- Left door of a toy car, as seen from its front, with the front fender; it carries the front wheel and swings out as a robot's arm.
- Datum: the wheel's axis on the car's middle plane; distances are outward, back and up.
- Wheel: 32 across, 10 wide, inner side 34 out, turning on a 2 mm steel pin held in this part.
- Door bracket: two 2.4 holes, 52 and 58.5 back, 10.1 up, seat 35.5 out, wall 1.5. A 3.05 locating hole, 36.5 back, 7.7 up, in a face 40.3 out.
- Mirror: tongue 4 x 4.4, 3.2 long, entering 44 out, 39.5 back, 14.9 up; glued.
- Room: from 23.5 ahead to 100 back, at most 48 out.
- Load: 5 N inward on the rear tip, about 40 behind the rear hole.
- Visible, glossy. 100,000 a year.

Door, fender and wheel well are one red ABS shell, about 1.5 mm thick. There is no seam on the visible side, and the mould pulls sideways. The well is open below and has a 17 mm radius, 1 mm more than the tyre. A boss in its middle grips the wheel's pin in a 1.97 mm bore.

Two bosses with 1.8 mm pilots meet the bracket, for 2.3 x 6 screws from inside. A 3 mm peg, 15.5 mm ahead of them, fits the locating hole and sets the door's angle.

Pushing the tip inward levers on the rear boss: 5 x 40 / 6.5 = 31 N on the front screw, which its 4.5 mm of thread can hold. The thin shell would bend first, so a spar 0.75 mm thick at its free edge runs from the rear boss toward the tip, and gussets tie both bosses to the skin.

Thick ribs and posts would leave sink marks on the glossy side. A spar 1.2 mm thick at the skin and gussets of 1.1 would have about 80 and 75% of the wall, where 60% is the usual limit; so the spar and all other ribs are 0.75 mm thick at the free edge and, with their draft, at most 0.9 at the skin. A solid post 4.8 mm wide under the peg would show too. The post is 3.4 mm wide at the skin, round a 1.6 mm core hole, 3.4 mm deep from the peg's tip: that leaves (3.4 - 1.6) / 2 = 0.9 mm of wall. So slim a post gives the peg hardly any shoulder; if the wheel is knocked inward, the rib behind the peg, 0.2 mm clear of the bracket, backs the door. The screw bosses need their walls of about 1.4 mm to hold the screws; instead, their pilots go 6.5 mm deep, down to the skin, and a groove 0.8 mm wide and 0.4 deep runs round the foot of each, between the ribs. A faint mark may still show there, so the first mouldings must be checked for it. Together with a 12 mm strip of skin, the thin spar still carries the tip's 5 x 40 = 200 N mm at about 16 MPa; ABS yields at about 40.

The mirror's tongue passes right through a thickened spot, for a long glue joint.

The model, in build123d:

```python
"""Left panel, in its place on the car: x = 0 is the car's middle plane and the part lies at -x; +y is back, +z up. The wheel's axis is at y = -2, z = 17.5."""

from functools import cache
from math import acos, atan2, copysign, cos, degrees, dist, hypot, radians, sin, tan
from build123d import *

WALL, DRAFT, SHUT_OFF = 1.5, 0.8, 3.5  # an edge along which cavity and core shut on each other leans by the last
CORNER = WALL / 2
RIB_ROOT = 0.4
RIB_T = 0.75  # ribs at their free edge; with their draft they stay within 0.9 at the skin, so that no sink marks show
PILOT = 1.8
TIGHT = 1.97
LEAD_IN = 0.3
TYRE_D = 32
AXLE_Z = TYRE_D / 2
FRONT_AXLE = -2
FRONT_Z = AXLE_Z + 1.5  # the car steers on its caster, with the front tyres clear of the floor
BRACKET_SCREWS, BRACKET_SEAT, BRACKET_PEG, BRACKET_PEG_D = [(50, 27.6), (56.5, 27.6)], 35.5, (34.5, 25.2), 3
MIRROR_AT = (37.5, 32.4)
MIRROR_TONGUE = (4, 4.4, 3.2)
ADD, CUT, KEEP = Mode.ADD, Mode.SUBTRACT, Mode.INTERSECT
SIDE = Plane.YZ  # sketches in (y, z), heights along x
FRONT = Plane.XZ  # sketches in (x, z), heights along -y


def polar(r, angle, about=(0, 0)):
    return (about[0] + r * cos(radians(angle)), about[1] + r * sin(radians(angle)))


def turned(point, angle):
    return polar(hypot(*point), degrees(atan2(point[1], point[0])) + angle)


def moved(point, by):
    return (point[0] + by[0], point[1] + by[1])


def box(x0, x1, y0, y1):
    return [(x0, y0), (x1, y0), (x1, y1), (x0, y1)]


def about(at, w, h):
    return box(at[0] - w / 2, at[0] + w / 2, at[1] - h / 2, at[1] + h / 2)


def winding(points):
    return copysign(1, sum(a[0] * b[1] - b[0] * a[1] for a, b in zip(points, points[1:] + points[:1])))


def sketch(points, r=0):
    """A face on XY through corners (x, y) or (x, y, radius)."""
    corners = []
    for a, p, b in zip(points[-1:] + points, points, points[1:] + points[:1]):
        at, radius = Vector(*p[:2]), p[2] if len(p) > 2 else r
        u, v = (Vector(*a[:2]) - at).normalized(), (Vector(*b[:2]) - at).normalized()
        half = acos(max(-1, u.dot(v))) / 2
        reach = radius / tan(half)
        corners.append([at + u * reach, at + (u + v).normalized() * (radius / sin(half) - radius), at + v * reach] if radius and half < 1.5 else [at])
    edges = []
    for corner, following in zip(corners, corners[1:] + corners[:1]):
        edges += [Edge.make_three_point_arc(*corner)] if len(corner) > 1 else []
        edges.append(Edge.make_line(corner[-1], following[0]))
    return Face(Wire(edges))


def prism(points, z0, z1, on=Plane.XY, r=0, taper=DRAFT):
    """The sketch drawn from height z0 to z1, narrowing by the taper."""
    face, way = on.offset(z0) * sketch(points if winding(points) * (z1 - z0) > 0 else points[::-1], r), on.z_dir * (z1 - z0)
    return Solid.extrude_taper(face, way, taper) if taper else Solid.extrude(face, way)


def post(at, d, z0, z1, on=Plane.XY, taper=DRAFT):
    """A round of diameter d at height z0, narrowing by the taper toward z1."""
    base, h = Plane(on.from_local_coords((*at, z0)), z_dir=on.z_dir * (z1 - z0)), abs(z1 - z0)
    return Solid.make_cone(d / 2, d / 2 - h * tan(radians(taper)), h, base) if taper else Solid.make_cylinder(d / 2, h, base)


def twins(*shapes):
    return [*shapes, *(s.mirror(Plane.YZ) for s in shapes)]


def pad(points, z0, z1, on=Plane.XY, r=0, taper=DRAFT, mode=ADD, twin=False):
    """Extrudes a sketch into the piece at hand; twin: on the left side too."""
    solid = prism(points, z0, z1, on, r, taper)
    add(twins(solid) if twin else solid, mode=mode)


def pocket(points, z0, z1, on=Plane.XY, r=0, taper=DRAFT, twin=False):
    pad(points, z0, z1, on, r, taper, CUT, twin)


def bosses(spots, d, tip, root, on=Plane.XY, twin=False):
    """Bosses of diameter d at the tip, thicker by the draft at the root."""
    solids = [post(at, d, tip, root, on, -DRAFT) for at in spots]
    add(twins(*solids) if twin else solids)


def holes(spots, d, mouth, end, on=Plane.XY, taper=0, twin=False):
    solids = [post(at, d, mouth, end, on, taper) for at in spots]
    add(twins(*solids) if twin else solids, mode=CUT)


def lead_ins(spots, d, mouth, way, on=Plane.XY, twin=False):
    """Chamfers the mouth of holes of diameter d, which run on that way (1 or -1)."""
    holes(spots, d + 2 * LEAD_IN, mouth, mouth + 1.2 * way * LEAD_IN, on, 45, twin)


def bores(spots, d, mouth, end, on=Plane.XY, twin=False):
    """Straight holes with a lead-in at the mouth."""
    holes(spots, d, mouth, end, on, 0, twin)
    lead_ins(spots, d, mouth, copysign(1, end - mouth), on, twin)


def pegs(spots, d, root, tip, on=Plane.XY):
    """Straight pegs with a chamfered tip."""
    shoulder = tip - copysign(LEAD_IN, tip - root)
    add([post(at, d, root, shoulder, on, 0) + post(at, d, shoulder, tip, on, 45) for at in spots])


def pilots(spots, mouth, end, on=Plane.XY, twin=False):
    """Cored holes for the tapping screws."""
    holes(spots, PILOT, mouth, end, on, 0.6, twin)


def joints(sheets):
    """Each edge between two of the faces: as it runs round the first, the first, the second."""
    sides = {}
    for face in sheets:
        for edge in face.edges():
            sides.setdefault(edge, []).append((edge, face))
    return [(*pair[0], pair[1][1]) for pair in sides.values() if len(pair) == 2]


def round_corners(r, *rooms, twin=False):
    """Rounds the sharp inside corners of the piece at hand that lie in one of the rooms (x0, x1, y0, y1, z0, z1)."""
    rooms = [*rooms, *((-x1, -x0, *rest) for x0, x1, *rest in rooms if twin)]
    within = lambda edge, room: all(room[2 * k] - 0.01 < v < room[2 * k + 1] + 0.01 for t in (0, 0.5, 1) for k, v in enumerate(edge @ t))
    fillet([edge for edge, own, other in joints(faces())
            if any(within(edge, room) for room in rooms) and own.normal_at(edge @ 0.5).cross(edge % 0.5).dot(other.normal_at(edge @ 0.5)) > 0.5], r)


def spun(profile, on=Plane.XY):
    """Revolves an outline (radius, height) about the normal of the plane."""
    return on * Solid.revolve(Plane.XZ * sketch(profile), 360, Axis.Z)


def blend(rows, y):
    """The row at y, on curves that pass through the given rows and never overshoot them."""
    rates = [[(v - u) / (b[0] - a[0]) for u, v in zip(a, b)] for a, b in zip(rows, rows[1:])]
    slopes = [rates[0], *([2 * p * q / (p + q) if p * q > 0 else 0 for p, q in zip(a, b)] for a, b in zip(rates, rates[1:])), rates[-1]]
    k = min(max(sum(r[0] <= y for r in rows) - 1, 0), len(rows) - 2)
    h = rows[k + 1][0] - rows[k][0]
    t = (y - rows[k][0]) / h
    return [(1 + 2 * t) * (1 - t) ** 2 * a + t * (1 - t) ** 2 * h * p + t * t * (3 - 2 * t) * b + t * t * (t - 1) * h * q for a, b, p, q in zip(rows[k], rows[k + 1], slopes[k], slopes[k + 1])]


def skin(rows, crowns, wall=0, whole=True, span=None, count=12, on=Plane.XY):
    """A creased body lofted along y. A row is y, then x and z of each crease from left to right (whole: from the middle outward); crowns: how
    far each panel between two creases bulges. With a wall: the room under it, open at the bottom."""
    def controls(y):
        row = blend(rows, y)
        creases = [Vector(x, z) for x, z in zip(row[1::2], row[2::2])]
        out = [creases[0]]
        for a, b, crown in zip(creases, creases[1:], crowns):
            out += [(a + b) / 2 + Vector(a.Y - b.Y, b.X - a.X) * crown, b]
        return [Vector(-p.X, p.Y) for p in out[:0:-1]] + out if whole else out

    def section(y):
        points = controls(y)
        if wall:
            lines = []
            for a, b, ahead, behind in zip(points, points[1:], *(zip(c, c[1:]) for c in (controls(y + 0.5), controls(y - 0.5)))):
                normal = Vector(b.Y - a.Y, a.X - b.X).normalized()
                lines.append((normal, wall * min(hypot(1, normal.dot(ahead[0] + ahead[1] - behind[0] - behind[1]) / 2), 2)))
            inner = []
            for p, (m, u), (n, v) in zip(points[1:], lines, lines[1:]):
                inner.append(p + (m + n) * ((u + v) / 2 / (1 + m.dot(n))))
            ends = [Vector(p.X + u / m.X + m.Y / m.X * wall, p.Y - wall) for p, (m, u) in ((points[0], lines[0]), (points[-1], lines[-1]))]
            points = [ends[0], *inner, ends[1]]
        points = [on.from_local_coords((p.X, y, p.Y)) for p in points]
        return Wire([*(Edge.make_bezier(*points[k:k + 3]) for k in range(0, len(points) - 1, 2)), Edge.make_line(points[-1], points[0])])

    y0, y1 = span or (rows[0][0] - wall / 2, rows[-1][0] + wall / 2)
    return Solid.make_loft([section(y0 + (y1 - y0) * k / (count - 1)) for k in range(count)])


BRACKET_X = (28.2, 40.3)
DOOR = [  # y; then z and x of: inner foot, sill, belt line, top edge, inner edge of the ledge
    (-25, -1, 36, 0, 45.5, 28, 46, 37.2, 45.6, 40.5, 36), (-8, -1, 36, 0, 45.4, 30, 46, 37.4, 45.4, 41, 36), (4, -1, 36, 0, 45, 30, 45.9, 37.2, 44.2, 41.4, 36),
    (18, -1, 36, 0, 43.8, 27, 45, 35.8, 42.8, 39.8, 36), (34, -1, 36, 0, 42.3, 27, 44, 36, 42.4, 39, 36), (55, -1, 36, 0, 41, 29, 43.6, 38.8, 42.8, 42, 36),
    (80, -1, 36, 0, 40.6, 33, 44, 43, 43.6, 46.2, 36), (99, -1, 36, 0, 40.6, 36, 44.4, 45.6, 44.1, 48.6, 36)]
DOOR_CROWNS = (0.004, -0.012, 0.03, 0.04)
DOOR_SIDE = [(-24.2, 5), (62.5, 5), (66, 14), (82, 29), (96, 42), (95, 52), (8, 52), (2, 38.4), (-23.8, 38.4, 21), (-22.9, 9), (-24.2, 8)]
DOOR_PLAN = [(44.2, -30), (44.2, -8), (42.6, 1.7), (38.5, 8.8), (38.5, 12), (40.3, 30), (37, 88), (37, 100), (50, 100), (50, -30)]
WELL_R, WELL_X, WELL_LIP, MIRROR_X = 17, 31.7, 43.2, 44
GUSSET = [(35, 20), (35, 30), (39.5, 38.5), (39.5, 46), (50, 46), (50, 20)]  # x, z
SPAR, SPAR_END = [(35, 50), (35, 62), (42, 92), (50, 92), (50, 50)], (89, 38.5)  # its plan, and y and z of its end
ACROSS = Plane((0, 0, 0), x_dir=(0, 0, 1), z_dir=(-1, 0, 0))
WHEEL_PLANE = Plane((0, FRONT_AXLE, FRONT_Z), x_dir=(0, 1, 0), z_dir=(1, 0, 0))


@cache
def door(wall=0):
    return skin(DOOR, DOOR_CROWNS, wall, whole=False, count=14, on=ACROSS).mirror(Plane.YZ)


def well_trim():
    """The wheel well is open below. The edge leans, as the mould's halves shut along it."""
    return prism([(-30, 8.8), (-17, 8.8), (-9, 10.8), (6, 10.8), (12, 7.3), (30, 7.3), (30, 45), (-30, 45)], 30, 48, SIDE, taper=-SHUT_OFF)


def well_room(grow=0):
    """It flares where it passes through the skin."""
    r, x = WELL_R + grow, WELL_X + 1.4 - 2 * grow
    return spun([(0, x), (r - 0.2, x, 2.5), (r + 0.05, WELL_LIP), (r + 0.4, 48), (0, 48)], WHEEL_PLANE)


def make_right_panel():
    """Door, front fender and wheel well in one, in its place as a car."""
    r, x = WELL_R, WELL_X
    with BuildPart() as panel:
        add(door())
        room = door(WALL)
        add(room.fillet(2 * CORNER, [edge for edge in room.edges() if edge.length > 100 and (edge @ 0.5).X > 39 and (edge @ 0.5).Z > 30]), mode=CUT)
        # a spar and gussets bring a knock on the door's tip into the bosses
        (y0, z), (y1, _) = BRACKET_SCREWS
        rib = lambda outline: prism(outline, BRACKET_SEAT + 0.3, 45, SIDE, taper=-0.6) & door(0.7)
        gussets = {y: rib(box(y - RIB_T / 2, y + RIB_T / 2, z, 45)) & prism(GUSSET, -y + 2, -y - 2, FRONT, taper=0) for y in (y0, y1)}
        for y, gusset in gussets.items():
            add(gusset)
            round_corners(RIB_ROOT, (36, 44, y - 0.7, y + 0.7, z - 1, 45))
        slope = degrees(atan2(SPAR_END[1] - z, SPAR_END[0] - y1))
        spar = rib([moved(turned(p, slope), (y1, z)) for p in box(2, dist((y1, z), SPAR_END), -RIB_T / 2, RIB_T / 2)]) & prism(SPAR, 20, 50, taper=0)
        add(spar)
        round_corners(RIB_ROOT, (41, 44, y1 + 1, SPAR_END[0] + 1, z - 1, SPAR_END[1] + 1))
        pad(DOOR_SIDE, 30, 50, SIDE, taper=0, mode=KEEP)
        pad(DOOR_PLAN, 0, 60, taper=0, mode=KEEP)
        # thins the skin by 0.4 round the feet of the screw bosses, against sink marks; ribs and bosses fill these rounds again, up to a groove
        add([post(at, 6.2, BRACKET_SEAT, 46, SIDE, 0) & door(WALL - 0.4) for at in BRACKET_SCREWS], mode=CUT)
        # spar and gussets stand further in than the skin's edge, as high as the bosses
        add([spar, *gussets.values()])
        add([rib(box(y0, y1, z - RIB_T / 2, z + RIB_T / 2)), prism(box(y0 - 14, y0, z - RIB_T / 2, z + RIB_T / 2), BRACKET_X[1] + 0.2, 45, SIDE, taper=-DRAFT) & door(0.7)])
        well = spun([(0, x), (r + 1.1, x, 3.9), (r + 1.4, 44.6), (0, 44.6)], WHEEL_PLANE)
        add(well & well_trim())
        add(well_room(), mode=CUT)
        # stub axle boss on its stepped pad
        pad(box(-5.3, 5.5, -4.8, 5.3), x + 0.2, x - 1.3, WHEEL_PLANE, r=1, taper=0)
        pad(box(0, 10, -5.8, 3.6), x + 0.2, x - 0.6, WHEEL_PLANE, r=1, taper=0)
        bosses([(0, 0)], 8.4, 26.4, x, WHEEL_PLANE)
        add(post((0, 0), 4.6, x + 1, x + 1.8, WHEEL_PLANE, 0))
        add(spun([(3.1, 26), (2.9, x - 1), (2, x - 1), (1.9, 26)], WHEEL_PLANE), mode=CUT)
        bores([(0, 0)], TIGHT, x + 1.8, 25, WHEEL_PLANE)
        add([post(at, 4.4, BRACKET_SEAT, 46, SIDE, -DRAFT) & door(0.7) for at in BRACKET_SCREWS] + [post(at, 4.4, BRACKET_SEAT, 37, SIDE, -DRAFT) for at in BRACKET_SCREWS])
        pilots(BRACKET_SCREWS, BRACKET_SEAT, BRACKET_SEAT + 6.5, SIDE)  # down to the skin
        # a peg far from the screws clocks the door on its bracket
        add(post(BRACKET_PEG, 3.34, BRACKET_X[1], 46, SIDE, -DRAFT) & (door(0.7) + post(BRACKET_PEG, 6, 38, 42, SIDE, 0)))
        pegs([BRACKET_PEG], BRACKET_PEG_D, BRACKET_X[1], BRACKET_X[1] - 1.4, SIDE)
        holes([BRACKET_PEG], 1.65, BRACKET_X[1] - 1.4, BRACKET_X[1] + 2, SIDE, 0.6)  # cored down to the skin
        w, h, depth = MIRROR_TONGUE
        pad(about(MIRROR_AT, w + 2.4, h + 2.4), MIRROR_X, MIRROR_X - depth, SIDE, r=1, taper=0)
        pocket(about(MIRROR_AT, w + 0.08, h + 0.08), MIRROR_X - depth - 0.1, 46, SIDE, taper=0)
    return panel.part


with BuildPart() as panel:
    add(make_right_panel().mirror(Plane.YZ))

result = panel.part
```
